A bioreactor's motor lifts off before the vessel is steamed at 121 °C; this is the half of the drive coupling that stays behind on the stirrer shaft, and it must also keep dripping condensate out of the bearings below. Heights count from the headplate's top face: the 7 mm shaft ends at 57 mm and has a flat 2.5 mm from its axis from 47 mm up, the bearing housing's open top is at 43.5 mm with a 20 mm mouth and a rim 21.5 mm across, and the motor's coupling half, 16 mm in diameter, has a slot 4.5 mm wide from 62 to 69 mm. The motor's sleeve comes down round it with a 26 mm bore up to 47 mm and 22 mm above that; torque peaks at 0.28 N m, speed at 2,200 rpm, and output is 200 a year.

One turned piece of 304 serves as coupling and roof. It bears steam and never touches the culture.

The brim is 24 mm across and runs 0.5 mm above the housing. It overhangs the rim by 1.25 mm all round, so drips fall outside the bearings, and it still passes the 26 mm sleeve with 1 mm a side. Its top slopes outward to shed water. The bore is blind, which keeps water from running down the shaft.

The milled tongue is 4 mm thick and enters the slot by 6 mm, with 0.25 mm of play a side for a motor that sits slightly off centre. At peak torque each end of the tongue pushes with 280/14.5 = 19 N. Chamfers of 1 mm help it find the slot.

An M4 set screw bears on the middle of the shaft's flat. The 15 mm body leaves 5 mm from flat to outside, so a 5 mm screw ends flush.

The part in OpenSCAD (millimetres):

```openscad
// Drive dog. z = 0 is the underside of its brim, 44 mm above the headplate's top face.
// The brim roofs the bearings in the autoclave. A notch in the motor's sleeve takes a pin
// on the bearing housing before the motor's coupling reaches this tongue, and lets go of it
// only after the coupling has left the tongue.

$fn = 96;
eps = 0.01;

SHAFT_D = 7;
DOG_D = 15;
DOG_H = 24;
DOG_BORE_L = 14;
TONGUE = [4, 7];
TONGUE_LEAD = 1;
DOG_SCREW_Z = 8;
SLINGER_D = 24;
SLINGER_T = 2;
SLINGER_H = 3;
GRUB = 4;
OUTWARD = [0, 90, 0];

// Round piece inside a profile of (radius, height) that runs from one end to the other.
module solid(profile) {
    rotate_extrude()
        polygon(concat(
            [[0, profile[0][1]]],
            profile,
            [[0, profile[len(profile) - 1][1]]]
        ));
}

// A drilled hole, entering upward from z = 0.
module blind(d, depth) {
    rotate_extrude()
        polygon([[0, -eps], [d / 2, -eps], [d / 2, depth], [0, depth + 0.3 * d]]);
}

// What two flats, facing +x and -x, take away below top, with a chamfer at their upper edges.
module flats(width, height, top, lead) {
    for (side = [0, 1])
        mirror([side, 0, 0])
            rotate([90, 0, 0])
                linear_extrude(40, center = true)
                    polygon([
                        [width / 2, top - height],
                        [width / 2 + 15, top - height],
                        [width / 2 + 15, top + eps],
                        [width / 2 - lead - eps, top + eps],
                        [width / 2, top - lead]
                    ]);
}

HUB_BORE = SHAFT_D + 0.03;

module grub_hole(z) {
    translate([0, 0, z])
        rotate(OUTWARD)
            cylinder(h = 10, d = GRUB);
}

SLINGER = [[SLINGER_D / 2, 0], [SLINGER_D / 2, SLINGER_T], [DOG_D / 2, SLINGER_H]];

module dog() {
    difference() {
        solid(concat(SLINGER, [
            [DOG_D / 2, DOG_H - TONGUE_LEAD],
            [DOG_D / 2 - TONGUE_LEAD, DOG_H]
        ]));
        flats(TONGUE[0], TONGUE[1], DOG_H, TONGUE_LEAD);
        blind(HUB_BORE, DOG_BORE_L);
        grub_hole(DOG_SCREW_Z);
    }
}

dog();
```
